Design the driving jaw ring of a coupling, 150 a year. Heights count from its back face.

Behind it is a hub flange with a 350 h7 spigot, 4 mm high, and 32 M20 screws on a 415 mm circle, reaching 33 mm in. Sixteen buffers, 58.2 mm across and 82.4 long, lie radially at height 76, every 22.5 degrees, each in line with a screw. They go in from outside and must be stopped at radius 165.

The opposing ring's eight claws reach down to height 42, between radii 180 and 248, with flanks 10.5 mm beyond the buffer axes. Its pocket floors are at 121 and its inner lip at 83. Leave at least 10 mm endways to both.

A retaining ring, 500 mm bore and 36 wide, slides on from the back, must sit centred over the buffers and come off again. Each working buffer pushes with 17 kN, 50 kN in peaks, either way.

Eight claws face the eight opposing ones, so each takes one buffer's push. I sand cast the ring in ductile iron with the claws formed and machine it all over; cutting it from solid would waste most of a 170 kg steel disc.

Pocket floors lie at 31 mm, which gives the M20 screws 31 mm of thread. The claws end at 110, 11 mm short of the opposing floors. Their flanks stand 10.5 mm from the buffer axes, so the threads in line with the buffers just clear them, by 0.5 mm, but cut up to 1.5 mm into the 2 mm fillets at their feet. At peak the plain root section sees about 50 kN x 45 mm / 46,000 mm³ = 49 MPa. The threads beside it raise that, so it needs testing.

The claw is weaker at height 76, where its two seats leave a neck 26 mm wide at mid-length. Pressing evenly round its seat, a buffer lifts the upper half with 50 kN x 18.5 / 54 = 17 kN, in line with the buffer axis, 41 mm from the claw's middle. That makes 17 kN x 41 mm / 6,700 mm³ + 17 kN / 1,900 mm² = 113 MPa at peak. Common ductile iron yields at about 250 MPa or more, so the neck holds, but it governs, and the test must cover it too.

The seats are 58 mm wide, for a light squeeze, and 59 along the shaft. A lip 69 mm high stops the buffers at radius 165.

The rim is 499.8 mm across up to height 94, then steps to 506 as a shoulder for the retaining ring. Three M10 threads low in the claws take screws whose heads stop it the other way.

The model, in CadQuery:

```python
"""Shouldered claw ring."""

import cadquery as cq
import math

CHAMFER, EDGE = 2, 1
SPIGOT_D = 350
SCREWS, BOLT_CIRCLE = 32, 415
SCREW_M = 20
SCREW_THREAD = 40
FLANGE_GAP = 152  # between the two flanges
RING_D = 500
SHOULDER_D = 506  # on the claw tips; its step stops the retaining ring
BACK_T, BACK_CHAMFER = 31, 3
CLAWS, TIP_GAP = 8, 11
FLANK_GAP = 21
RING_BORE, RECESS_H = 280, 5
CLAW_BORE, CLAW_RAMP = 360, 10  # the claws pass over the other ring's lip
LIP_R, LIP_GAP, POCKET_R = 165, 14, 13  # the lips stop the buffers inward
ROOT_R = 2  # at the foot of claws and lips
SEAT_D = 58  # its edges are broken by hand; here sharp
SHOULDERED_FLOAT = 1
DRAW_M, DRAW_THREAD, DRAW_HOLES = 16, 20, 2  # for drawing a ring off its spigot
EYE_M, EYE_THREAD, EYE_SPOT = 10, 20, 26  # for a DIN 580 eye bolt
EYE_ANGLE, EYE_Z = 180, 37  # over the centre of mass
BAND_D, BAND_W = 530, 36
BAND_PLAY, BAND_END_PLAY = 0.2, 0.6
STOP_M = 10
STOP_HEAD = 16
STOP_THREAD = 20
STOP_CLAWS = (0, 3, 5)
SPOT_D, SPOT_DEPTH = 17, 0.5  # a flat seat for each head
COARSE = {10: 1.5, 16: 2, 20: 2.5, 24: 3}  # ISO 261 pitches
MID = FLANGE_GAP / 2  # heights on a claw ring count from its back
TIP = FLANGE_GAP - BACK_T - TIP_GAP
LIP_H = MID - LIP_GAP / 2
PITCH = 360 / CLAWS
SEAT_ANGLE = PITCH / 4  # from the middle of a claw or pocket to a buffer
SEAT_ANGLES = [SEAT_ANGLE + k * PITCH / 2 for k in range(2 * CLAWS)]
STOP_ANGLES = [k * PITCH for k in STOP_CLAWS]
STOP_Z = MID - BAND_W / 2 - BAND_END_PLAY - STOP_HEAD / 2
RIM_R = (RING_D - BAND_PLAY) / 2


def radial(angle, r, z):
    """A workplane at radius r whose z axis points outward."""
    place = cq.Location((0, 0, 0), (0, 0, 1), angle) * cq.Location((r, 0, z), (0, 1, 0), 90)
    return cq.Workplane(cq.Plane(place))


def drill_depth(m, thread):
    return thread + 3 * COARSE[m]


def tapped_hole(places, m, thread):
    """Cut the room of a blind thread and its core hole, from each place down."""
    return places.cboreHole(m - COARSE[m], m, thread, drill_depth(m, thread))


def ring_section():
    bore, recess, claw = RING_BORE / 2, SPIGOT_D / 2, CLAW_BORE / 2
    return [
        (bore, RECESS_H + EDGE / 2),
        (bore + EDGE / 2, RECESS_H),
        (recess, RECESS_H),
        (recess, EDGE / 2),
        (recess + EDGE / 2, 0),
        (RIM_R - BACK_CHAMFER, 0),
        (RIM_R, BACK_CHAMFER),
        (RIM_R, MID + BAND_W / 2),
        (SHOULDER_D / 2, MID + BAND_W / 2),
        (SHOULDER_D / 2, TIP),
        (claw, TIP),
        (claw, LIP_H + CLAW_RAMP),
        (claw - CLAW_RAMP, LIP_H),
        (bore + CHAMFER, LIP_H),
        (bore, LIP_H - CHAMFER),
    ]


def pocket_outline():
    """The gap between two claws, about +x: flanks along the two buffers, a flat under each."""
    a = math.radians(SEAT_ANGLE)
    (inner_x, inner_y), (outer_x, outer_y) = (
        (r * math.cos(a) - FLANK_GAP / 2 * math.sin(a), r * math.sin(a) + FLANK_GAP / 2 * math.cos(a))
        for r in (LIP_R, RING_D / 2 + SEAT_D)
    )
    return [(LIP_R / math.cos(a), 0), (inner_x, -inner_y), (outer_x, -outer_y),
            (outer_x, outer_y), (inner_x, inner_y)]


pocket = (
    cq.Workplane("XY", origin=(0, 0, BACK_T))
    .polyline(pocket_outline()).close()
    .extrude(TIP)
    .edges("<X").fillet(POCKET_R)
    .faces("<Z").edges().fillet(ROOT_R)
)

ring = cq.Workplane("XZ").polyline(ring_section()).close().revolve(360, (0, 0, 0), (0, 1, 0))

for k in range(CLAWS):
    ring = ring.cut(pocket.rotate((0, 0, 0), (0, 0, 1), PITCH / 2 + k * PITCH))

for angle in SEAT_ANGLES:
    seat = radial(angle, LIP_R, MID).slot2D(SEAT_D + SHOULDERED_FLOAT, SEAT_D).extrude(BAND_D / 2 - LIP_R)
    ring = ring.cut(seat)

back = cq.Workplane(cq.Plane((0, 0, 0), (1, 0, 0), (0, 0, -1)))
ring = tapped_hole(
    ring.copyWorkplane(back).polarArray(BOLT_CIRCLE / 2, 0, 360, SCREWS), SCREW_M, SCREW_THREAD
)

tips = cq.Workplane("XY", origin=(0, 0, TIP))
ring = tapped_hole(
    ring.copyWorkplane(tips).polarArray(BOLT_CIRCLE / 2, 0, 360, DRAW_HOLES), DRAW_M, DRAW_THREAD
)

eye = radial(EYE_ANGLE, RIM_R, EYE_Z)
ring = tapped_hole(ring.copyWorkplane(eye).pushPoints([(0, 0)]), EYE_M, EYE_THREAD)
ring = ring.copyWorkplane(eye).pushPoints([(0, 0)]).hole(EYE_SPOT, SPOT_DEPTH)

for angle in STOP_ANGLES:
    stop = radial(angle, RING_D / 2, STOP_Z)
    ring = tapped_hole(ring.copyWorkplane(stop).pushPoints([(0, 0)]), STOP_M, STOP_THREAD)
    ring = ring.copyWorkplane(stop).pushPoints([(0, 0)]).hole(SPOT_D, SPOT_DEPTH)

result = ring
```
